A rotary table for milling machines must carry its type and ratings where the user can read them.

- Printed area needed: at least 45 x 20 mm.
- It goes on the painted cast iron drum of the body. The drum's radius is 75 mm at its top edge and grows downward with 1.5 degrees of draft.
- Measured down from the top edge, the surface is free from 0 to 33 mm, and over 90 mm along the curve.
- The table above turns and overhangs the drum by 1 mm. Nothing may foul it.
- It must stay on for the life of the product, in coolant, oil and chips.
- There is no load. We need 1,500 a year.

Coolant and oil work their way under glued labels, so this is a metal plate held by rivets. Aluminium 5052-H32 resists coolant, and at 0.5 mm thick it rolls easily to the drum's radius. The blank is laser engraved, laser cut with its holes, deburred and rolled. A bare plate would tell the user nothing, and plain ink would wear off in coolant and chips. So the type and ratings are engraved about 0.1 mm deep in the outer face while the blank is flat, over 45 x 20 mm in the middle of the plate. That leaves 0.4 mm of metal under the marks, which is ample, as there is no load. The lettering is artwork for the laser, so the program builds only the plate and its holes.

The plate is 24 mm high and spans 48 degrees, about 63 mm along the curve. Four 2.4 mm holes for 2 mm drive rivets sit 3 mm in from the edges, at the corners. That leaves over 50 mm of clear width between the rivets, more than the printed area asks.

Centred 14 mm below the drum's top edge, it ends 2 mm short of that edge, so it stays under the turning table. It is rolled to the drum's radius at its own mid-height and leans with the draft, so that it lies flat on the casting.

The part in FreeCAD (millimetres):

```python
"""Data plate.

Its origin is on the axis of its curve, at the plate's mid-height, which sits 14 mm below the drum's top edge; z points up.
BODY_H and PLATE_Z are the heights of that edge and of the plate's middle above the body's base.
The type and ratings are laser engraved from artwork, 0.1 mm deep, in the outer face of the flat blank; they are not modelled.
"""

from math import degrees, radians, tan
import FreeCAD as App
import Part
from FreeCAD import Vector

SLIP = 0.05  # the plate's inner radius, over the drum's
DRAFT = 1.5
BODY_H, DRUM_R = 50, 75
RIVET_CLEAR = 2.4
PLATE_Z, PLATE_H, PLATE_T, PLATE_ARC, PLATE_MARGIN = 36, 24, 0.5, 48, 3
PLATE_R = DRUM_R + (BODY_H - PLATE_Z) * tan(radians(DRAFT)) + SLIP

O = Vector(0, 0, 0)
Z = Vector(0, 0, 1)

section = Part.Face(Part.makePolygon([
    Vector(PLATE_R, 0, -PLATE_H / 2),
    Vector(PLATE_R, 0, PLATE_H / 2),
    Vector(PLATE_R + PLATE_T, 0, PLATE_H / 2),
    Vector(PLATE_R + PLATE_T, 0, -PLATE_H / 2),
    Vector(PLATE_R, 0, -PLATE_H / 2),
]))
plate = section.revolve(O, Z, PLATE_ARC).rotated(O, Z, -PLATE_ARC / 2)

rivets = [
    Part.makeCylinder(
        RIVET_CLEAR / 2, 4, Vector(PLATE_R - 2, 0, z * (PLATE_H / 2 - PLATE_MARGIN)), Vector(1, 0, 0)
    )
    for z in (-1, 1)
]
for side in (-1, 1):
    angle = side * (PLATE_ARC / 2 - degrees(PLATE_MARGIN / PLATE_R))
    for rivet in rivets:
        plate = plate.cut(rivet.rotated(O, Z, angle))

result = plate
Part.show(result)
```
